- Carries a filling valve, with the lance and fume cup that hang from it, on the front of a lift's arm.
- Datum: the arm's front face (90 mm wide, 95 mm high, polypropylene), its top edge and centreline.
- The arm's front face has two M8 threads on the centreline, 20 and 55 mm below the top edge, 24 mm deep.
- The valve's axis lies 115 mm above the top edge. A 42 mm square spacer, 47 mm long, stands behind the valve; its rear face is 40 mm in front of the arm. The valve has two M5 threads, 28 mm apart on a level line, 11 mm deep.
- The lance's axis is 108 mm in front of the arm. Round it, the fume cup has a radius of 57.5 mm up to 10 mm below the arm's top edge, and its lid 60 mm above that.
- A 6 mm hose and a 3 mm wire need a clip with an M4 screw, one each side, 70 mm above the top edge.
- Worst load: 483 N upward on the lance.
- Solvent vapour and rinsing water; 40 a year.

The valve sits well above the arm and in front of it, so a plain upright block joins the two. Polypropylene stands up to isopropanol and water, and a milled block needs no welds above the open bottles.

The post is 80 mm wide, 40 mm deep and 211 mm high, and overlaps the arm by 75 mm. With 483 N on the lance, 88 mm in front of the post's middle, bending is about 2 MPa (42,500 N·mm / 21,300 mm³), low for this plastic.

Two M8 screws, one above the other, hold it to the arm. Their heads are sunk 10 mm; on the surface they would come within 2.5 mm of the fume cup.

Two M5 screws come from the rear for the valve. Each has a stainless washer, 15 mm wide and 2 mm thick, in a counterbore 16 mm wide and 18 mm deep. Their heads are thus sunk 16 mm, so a standard 80 mm screw passes the washer, 22 mm of post and the 47 mm spacer, and leaves 9 mm in the valve.

The worst load calls for these washers. It tips the spacer about its upper edge, 21 mm above the screws, and pulls each with about 780 N (483 N × 68 mm / 21 mm / 2). On the 27 mm² under a bare head that would be 29 MPa, about where polypropylene yields; on the 150 mm² under a washer it is about 5 MPa. The counterbores leave 48 mm of the post's width at its full depth, enough to keep bending there to about 3 MPa (42,500 N·mm / 12,800 mm³).

An M4 thread in each side takes a clip.

The model, in CadQuery:

```python
"""Head post.

The origin is the middle of the front face's lower edge, 40 in front of the arm's
face and 75 below its top edge; y points to the arm and z up. The constants ending
in _Y and _Z, and HOSE_CLIP_AT (y, z), are places in the whole cabinet, where the
arm's top edge lies at z = 1410.
"""

import cadquery as cq

SIDES = (-1, 1)
PITCH = {3: 0.5, 4: 0.7, 5: 0.8, 6: 1, 8: 1.25, 10: 1.5, 16: 2}
CLEAR = {3: 3.4, 4: 4.5, 5: 5.5, 6: 6.6, 8: 9}
CAP_HEAD = {4: 7, 5: 8.5, 6: 10, 8: 13}
ARM_Y = 408
POST_W, POST_Y, POST_Z, POST_SCREWS_Z = 80, 368, 1335, (1355, 1390)
HEAD_VALVE_Z = 1525
HEAD_VALVE_PITCH = 28
HEAD_VALVE_SINK = 16
HEAD_VALVE_WASHER = (15, 2)  # width and thickness; it lies under the sunk head
HOSE_CLIP_AT = (380, 1480)
VALVE_SIZE = 42


def counterbore(body, plane, points, d, sink, wide=None):
    """Clearance holes for ISO 4762 screws; those with washers need a wider sink."""
    return (
        body.copyWorkplane(plane)
        .pushPoints(points)
        .cboreHole(CLEAR[d], wide or CAP_HEAD[d] + 1, sink)
    )


deep, valve_z = ARM_Y - POST_Y, HEAD_VALVE_Z - POST_Z
front = cq.Workplane("XZ")
rear = cq.Workplane("ZX", origin=(0, deep, 0))

post = cq.Workplane("XY").box(
    POST_W, deep, valve_z + VALVE_SIZE / 2, centered=(True, False, False)
)
post = counterbore(post, front, [(0, z - POST_Z) for z in POST_SCREWS_Z], 8, 10)
post = counterbore(
    post,
    rear,
    [(valve_z, s * HEAD_VALVE_PITCH / 2) for s in SIDES],
    5,
    HEAD_VALVE_SINK + HEAD_VALVE_WASHER[1],
    HEAD_VALVE_WASHER[0] + 1,
)

# Blind threads, drilled three pitches deeper.
for s in SIDES:
    side = cq.Workplane(
        "YZ", origin=(s * POST_W / 2, HOSE_CLIP_AT[0] - POST_Y, HOSE_CLIP_AT[1] - POST_Z)
    )
    post = post.cut(side.circle(4 / 2).extrude(-s * 10))
    post = post.cut(side.circle((4 - PITCH[4]) / 2).extrude(-s * (10 + 3 * PITCH[4])))

result = post
```
